One nut holds a wind turbine's rotor on its shaft. I need the piece between this nut and the 8 mm hub plate.

Take the plate's front face as zero. The shaft's boss sticks out through the plate to 10 mm and is 39.8 mm across. This piece must press on the plate and never on the boss, even where the rolled plate is thin. Behind the plate, the boss has a shoulder 56 mm across to press against. The shaft's M20 × 1.5 thread goes on to 48 mm; the locknut is 24 mm high and 30 mm across flats. The blades' roots begin at radius 30.

The nut pulls with 42 kN. It's exposed to weather behind a plastic nose. 1,500 a year, please.

The nut is narrower than the boss that it must reach over, so the washer is a cup.

Its rim is 56 mm across, the same as the shoulder behind the plate, so the clamp runs straight through; it also clears the blades' roots by 2 mm. The cup is 40.3 mm across and 11.5 mm deep. That leaves 0.25 mm round the boss and 1.5 mm over its end, so the force still goes to the plate when the plate is thin.

The roof is 9 mm thick. The 42 kN shear it at the cup's edge with 37 MPa, and press on the plate with about 38 MPa, both modest for S355. Bending governs: the nut presses about 8 mm inside the cup's edge, which loads the roof there with 42,000 × 8 / (π × 40.3) = 2,650 N mm per mm, or about 197 MPa. S355 of this size yields at 335 MPa, so 9 mm holds; 7 mm would come close to yielding. An inner corner of 0.8 mm eases the stress there. The outside tapers to 46 mm at the nut's end.

The whole is 20.5 mm high, so the nut ends at 44.5 mm with full thread. It is turned from a sawn slug and zinc plated.

The model, in CadQuery:

```python
"""Hub washer. Its rim bears on the plate at z = 0; the cup stands clear of the boss's end."""

import cadquery as cq

DEBURR = 0.3
SHOULDER_R = 0.8
HUB_SEAT_X = 262
HUB_X = 280
HUB_T = 8
HUB_BOSS_D = 46
HUB_BOSS_L = 36
HUB_GUIDE_D = 39.8
HUB_CLAMP_D = 56
HUB_WASHER_BORE, HUB_WASHER_ROOF, HUB_WASHER_PLAY = 21, 9, 0.5
HUB_WASHER_GAP = 1.5  # the cup clears the boss's end on the thinnest plate of EN 10029 class A
HUB_FACE_X, HUB_BOSS_END_X = HUB_X + HUB_T, HUB_SEAT_X + HUB_BOSS_L
HUB_NUT_X = HUB_BOSS_END_X + HUB_WASHER_GAP + HUB_WASHER_ROOF
HUB_WASHER_L = HUB_NUT_X - HUB_FACE_X

bore, cup, rim, crown = HUB_WASHER_BORE / 2, (HUB_GUIDE_D + HUB_WASHER_PLAY) / 2, HUB_CLAMP_D / 2, HUB_BOSS_D / 2
roof = HUB_WASHER_L - HUB_WASHER_ROOF
washer = (
    cq.Workplane("XZ")
    .moveTo(cup + DEBURR, 0)
    .lineTo(rim - DEBURR, 0)
    .lineTo(rim, DEBURR)
    .lineTo(rim, roof)
    .lineTo(crown, HUB_WASHER_L)
    .lineTo(bore, HUB_WASHER_L)
    .lineTo(bore, roof)
    .lineTo(cup - SHOULDER_R, roof)
    .tangentArcPoint((cup, roof - SHOULDER_R), relative=False)
    .lineTo(cup, DEBURR)
    .close()
    .revolve(360, (0, 0), (0, 1))
)

result = washer
```
